- Sloping plate that ties a toy tank's two hull sides together at the tail, below the gear motor.
- Datum: y forward from the drive axle, z up from the floor, x from the centre line, in mm.
- Hull sides: 2 thick, inner faces 71 apart. Each has one slot, 10.2 × 2.2, centred at (y 4, z 21.7) and falling 33° forward. A 2 × 6 tapping screw comes through the middle of each slot.
- Gearbox: 18.8 wide and central. Its underside is at z = 28.8, from y = −7 forward; it must not be touched.
- Room: inside the sides' outline, so y above −12 and z above 10.
- Load: handling only, up to the toy's weight of 2.3 N.
- Dry indoor use; 20,000 a year.

A flat plate between two slots can be laser-cut from 2 mm plywood, which suits the 2.2 slots.

It is 71 wide and 28 long down the slope, centred on the slots. A tab 10 wide on each edge enters its slot by 1.8. A 1.3 slit, running 5 behind the shoulder, takes the screw's thread.

The gearbox decides the rest. At 33° the plate's upper edge reaches z = 30.1, which is 1.3 above the gearbox's underside, so a full plate would foul it. A notch 32 wide and 18 deep opens that edge and leaves 6.6 free at each side of the gearbox. What remains is a U with 19.5 wide arms, which carry the tabs, and a 10 wide bridge between them, ample for handling loads. The notch's corners are rounded to 3.

The model, in FreeCAD:

```python
"""Tail plate, drawn flat: x across the hull, y down the slope, the origin midway between the tabs on the underside."""

import FreeCAD as App
import Part
from FreeCAD import Vector

PLY = 2
TAB = 10
TAB_REACH, TAB_LEAD = PLY - 0.2, 0.4  # a tab ends below the face, so that the screw draws its shoulder tight
SLIT, SLIT_DEPTH = 1.3, 5
HULL_INSIDE = 71
TAIL_PLATE_LENGTH = 28
TAIL_NOTCH = 32
TAIL_NOTCH_DEPTH = 18
TAIL_ROUND = 3


def split_tabs(places, width=TAB):
    """A tab and its slit at each (point on the shoulder, direction)."""
    outline = Part.makePolygon([
        Vector(0, -width / 2, 0),
        Vector(TAB_REACH - TAB_LEAD, -width / 2, 0),
        Vector(TAB_REACH, -width / 2 + TAB_LEAD, 0),
        Vector(TAB_REACH, width / 2 - TAB_LEAD, 0),
        Vector(TAB_REACH - TAB_LEAD, width / 2, 0),
        Vector(0, width / 2, 0),
        Vector(0, -width / 2, 0),
    ])
    tab = Part.Face(outline).extrude(Vector(0, 0, PLY))
    slit = Part.makeBox(SLIT_DEPTH + PLY, SLIT, PLY, Vector(-SLIT_DEPTH, -SLIT / 2, 0))
    spots = [App.Placement(Vector(x, y, 0), App.Rotation(Vector(0, 0, 1), angle)).toMatrix()
             for (x, y), angle in places]
    return [tab.transformed(spot) for spot in spots], [slit.transformed(spot) for spot in spots]


def both_edges(width, y=0):
    return [((width / 2, y), 0), ((-width / 2, y), 180)]


tabs, slits = split_tabs(both_edges(HULL_INSIDE))

plate = Part.makeBox(HULL_INSIDE, TAIL_PLATE_LENGTH, PLY, Vector(-HULL_INSIDE / 2, -TAIL_PLATE_LENGTH / 2, 0))
notch = Part.makeBox(TAIL_NOTCH, 2 * TAIL_NOTCH_DEPTH, PLY,
                     Vector(-TAIL_NOTCH / 2, -TAIL_PLATE_LENGTH / 2 - TAIL_NOTCH_DEPTH, 0))
plate = plate.cut(notch)
corners = [e for e in plate.Edges
           if e.BoundBox.ZLength > PLY / 2 and abs(e.CenterOfMass.x) < TAIL_NOTCH / 2 + 0.01]
plate = plate.makeFillet(TAIL_ROUND, corners)
plate = plate.multiFuse(tabs).removeSplitter()
for slit in slits:
    plate = plate.cut(slit)

result = plate.removeSplitter()
Part.show(result)
```
